One finger on this piece unlocks a drive tray. Datum: x rearward from the tray's front, y left, z up; mm.
- Place: y −33.2 to −22.7 at the front, beside a lever whose end slopes away at 45 degrees, along y = x − 21.9; tray height 15.5. The body behind it starts at x 4.1.
- Travel 2.1 straight in, then a firm stop, wherever it is pressed.
- It pushes a latch arm whose front face is at x 17.3, y −27.85, z 4.5 to 7.5, against 3 N rising to 5 N.
- Guides in the body: a way 1.8 × 7.0 at y −27.85, z 1.4 to 8.4, from x 4.1 to 16.9 (closed from 12.3 on); another 1.6 × 2.2 at y −23.6, z 12.3 to 14.5, to x 9.4. These are the sizes at x 4.1; both ways narrow rearward by 0.6 degrees on every side, so the first ends 1.53 × 6.73.
- Wall at x 12.3 to 13.8 with two openings, 2.15 wide and 4.4 high at z 6, from 2.35 to 4.5 each side of y −27.85.
- Fitted from the front without tools, and must not fall out.
- 200,000 a year.

The risk is jamming when the finger presses near an edge, so the button has a long guide: a blade that runs to x = 17.3. It is 1.6 × 6.8 at the face and narrows rearward by 0.6 degrees a side, as its way does, so it has 0.12 of play each side at rest and 0.1 when pressed home. A small key in the upper way stops it from twisting. The blade's tip pushes the latch arm directly.

The face is 2 thick. Its back stands 2.1 in front of the body, and that gap is the stroke and the stop.

Two legs, 1.3 thick, snap through the wall's openings. Their 0.65 barbs catch behind it by 0.55. Bending a leg that far over 11.8 of length strains it by 1.5 × 1.3 × 0.55 / 11.8² = 0.8%, which PC-ABS bears. It is injection moulded along its stroke, with one slide for each barb. A tab on the top edge follows the lever's 45 degree seam.

The model, in FreeCAD:

```python
"""Button."""

import math

import FreeCAD as App
import Part
from FreeCAD import Vector

HEIGHT = 15.5
MID = HEIGHT / 2
EDGE, PLAY = 0.4, 0.2
DRAFT = 0.6
FACE_BACK = 13.8
COLUMN_Y = -33.2
SLANT_Y = -22.7
FRONT_T = 2
FRONT_H = 15.2
FLANGE_T = 1.3
FRONT_LOW, FRONT_TOP = MID - FRONT_H / 2, MID + FRONT_H / 2
LATCH_Z = 6
BUTTON_Y, RIB_W, RIB_H = (COLUMN_Y + PLAY, SLANT_Y), 1.4, 0.3
PUSH_Y = sum(BUTTON_Y) / 2
KEY, KEY_X = (-24.3, -22.9, 12.4, 14.4), 7  # y0, y1, z0, z1; it runs in a groove of the top plate
BLADE = (PUSH_Y - 0.8, PUSH_Y + 0.8, 1.5, 8.3)
BLADE_X = 17.3
LEG_Y, LEG_T, LEG_H, BARB, BARB_L = 4.4, 1.3, 4, 0.65, 2  # two snap legs, so far to each side of the blade

right, left = BUTTON_Y


def prism(points, direction):
    """A closed outline, extruded."""
    return Part.Face(Part.makePolygon(points + points[:1])).extrude(direction)


def drafted_bar(section, end):
    """A bar from the back of the face to x = end, narrowing toward the rear."""
    y0, y1, z0, z1 = section
    inset = (end - FRONT_T) * math.tan(math.radians(DRAFT))
    plan = [(FRONT_T, y0), (end, y0 + inset), (end, y1 - inset), (FRONT_T, y1)]
    side = [(FRONT_T, z0), (end, z0 + inset), (end, z1 - inset), (FRONT_T, z1)]
    return prism([Vector(x, y, 0) for x, y in plan], Vector(0, 0, HEIGHT)).common(
        prism([Vector(x, right, z) for x, z in side], Vector(0, left - right, 0))
    )


# The face with its raised rib; its top edge follows the seam
front = Part.makeBox(FRONT_T, left - right, FRONT_H, Vector(0, right, FRONT_LOW))
front = front.makeChamfer(
    PLAY,
    [e for e in front.Edges if e.CenterOfMass.x < 1e-6 and e.CenterOfMass.y < left - 1e-6],
)
rib = Part.makeBox(RIB_H + PLAY, RIB_W, FRONT_H, Vector(-RIB_H, left - RIB_W, FRONT_LOW))
flange = prism(
    [
        Vector(PLAY, left, FRONT_TOP),
        Vector(FRONT_T, left, FRONT_TOP),
        Vector(FRONT_T, left + FRONT_T - PLAY, FRONT_TOP),
    ],
    Vector(0, 0, -FLANGE_T),
)

# The key that shows behind the face, and the blade
key = drafted_bar(KEY, KEY_X)
blade = drafted_bar(BLADE, BLADE_X)
blade = blade.makeFillet(
    0.5,
    [
        e
        for e in blade.Edges
        if abs(e.CenterOfMass.x - BLADE_X) < 1e-6 and abs(e.CenterOfMass.y - PUSH_Y) > 0.1
    ],
)

# The legs' barbs lie behind the housing's wall
tip = FACE_BACK + BARB_L
leg = [(FRONT_T, LEG_Y - LEG_T), (tip, LEG_Y - LEG_T + PLAY), (tip, LEG_Y - PLAY), (FACE_BACK + EDGE, LEG_Y + BARB),
       (FACE_BACK, LEG_Y + BARB), (FACE_BACK, LEG_Y), (FRONT_T, LEG_Y)]

# The top and bottom of the legs lean in toward the rear
tip_h = LEG_H / 2 - (tip - FRONT_T) * math.tan(math.radians(DRAFT))
wedge = prism(
    [
        Vector(x, PUSH_Y - 2 * LEG_Y, LATCH_Z + z)
        for x, z in [(FRONT_T, -LEG_H / 2), (tip, -tip_h), (tip, tip_h), (FRONT_T, LEG_H / 2)]
    ],
    Vector(0, 4 * LEG_Y, 0),
)
legs = [
    prism(
        [Vector(x, PUSH_Y + side * y, LATCH_Z - LEG_H) for x, y in leg],
        Vector(0, 0, 2 * LEG_H),
    ).common(wedge)
    for side in (1, -1)
]

result = front.multiFuse([rib, flange, key, blade] + legs).removeSplitter()
Part.show(result)
```
